A small die-cast connector box on a motor needs a seal under its lid. The box's rim is 31 by 83 mm outside with 3.3 mm corner radii, and its wall is 2.2 mm thick. Four M2 screws stand 3.9 mm in from the edges, in round corner bosses of 2.3 mm radius. The lid stops on a foot at each corner, which leaves a gap of 0.8 mm; each foot begins 2.9 mm diagonally outward from its screw. The lid is thin, its screws are up to 75 mm apart, and they take only 0.2 Nm. The box gets coolant and oil splash and has to keep out water jets. 5,000 are needed a year.

The gap is fixed at 0.8 mm, so the sheet's thickness sets the squeeze: 1 mm gives 20%. A harder rubber would push the lid up midway between screws 75 mm apart, so I take soft NBR of 50 Shore A, which also stands oil.

The gasket follows the rim at the wall's full 2.2 mm and runs round the inside of each screw, so the screw holes lie within the rubber. Its corners are cut off 2.55 mm from the screws, 0.35 mm short of the lid's feet, so no rubber gets under a foot. Between the 2.2 mm hole and that cut only about 1.45 mm of rubber is left. That is too narrow for a steel-rule die, so the gasket is laser-cut from sheet.

The model, in build123d:

```python
"""Lid gasket."""

import math
from build123d import *

BOX_W = 31
BOX_FRONT = -63
BOX_BACK = 20
BOX_R = 3.3
BOX_WALL = 2.2
GASKET_T = 1
LID_FOOT = 2.9
LID_INSET = 3.9
LID_SCREWS = [(side * (BOX_W / 2 - LID_INSET), y) for y in (BOX_FRONT + LID_INSET, BOX_BACK - LID_INSET) for side in (-1, 1)]


def outline(corners):
    """A face through corners (x, y) or (x, y, radius)."""
    with BuildSketch(mode=Mode.PRIVATE) as sketch:
        with BuildLine():
            Polyline(*[c[:2] for c in corners], close=True)
        make_face()
        for x, y, radius in (c for c in corners if len(c) == 3):
            fillet(sketch.vertices().sort_by_distance((x, y, 0))[0], radius)
    face = sketch.face()
    return face if face.normal_at().Z > 0 else -face


def box_corners(inset=0.0, stock=0.0):
    x, front, back = BOX_W / 2 - inset, BOX_FRONT + inset - stock, BOX_BACK - inset
    return [(a, b, BOX_R - inset) for a, b in ((x, front), (x, back), (-x, back), (-x, front))]


def box_room(boss_r):
    """The gasket's inner edge. It passes each screw at a distance of boss_r, 0.3 mm more than the radius of the box's own boss."""
    x, front, back = BOX_W / 2 - BOX_WALL, BOX_FRONT + BOX_WALL, BOX_BACK - BOX_WALL
    step = LID_INSET + boss_r - BOX_WALL
    side = [(x - step, front, 1.5), (x - step, front + step, boss_r - 0.3), (x, front + step, 1.5), (x, back - step, 1.5), (x - step, back - step, boss_r - 0.3), (x - step, back, 1.5)]
    return [*side, *[(-a, b, r) for a, b, r in reversed(side)]]


def between_feet(reach, beyond=4):
    """An outline round the lid that cuts each corner, reach from its screw."""
    x, front, back = BOX_W / 2 + beyond, BOX_FRONT - beyond, BOX_BACK + beyond
    cut = 2 * (LID_INSET + beyond) - reach * math.sqrt(2)
    side = [(x - cut, front), (x, front + cut), (x, back - cut), (x - cut, back)]
    return [*side, *[(-a, b) for a, b in reversed(side)]]


with BuildPart() as gasket:
    with BuildSketch():
        add(outline(box_corners()))
        add(outline(between_feet(LID_FOOT - 0.35)), mode=Mode.INTERSECT)
        add(outline(box_room(2.6)), mode=Mode.SUBTRACT)
        with Locations(*LID_SCREWS):
            Circle(2.2 / 2, mode=Mode.SUBTRACT)
    extrude(amount=GASKET_T)

result = gasket.part
```
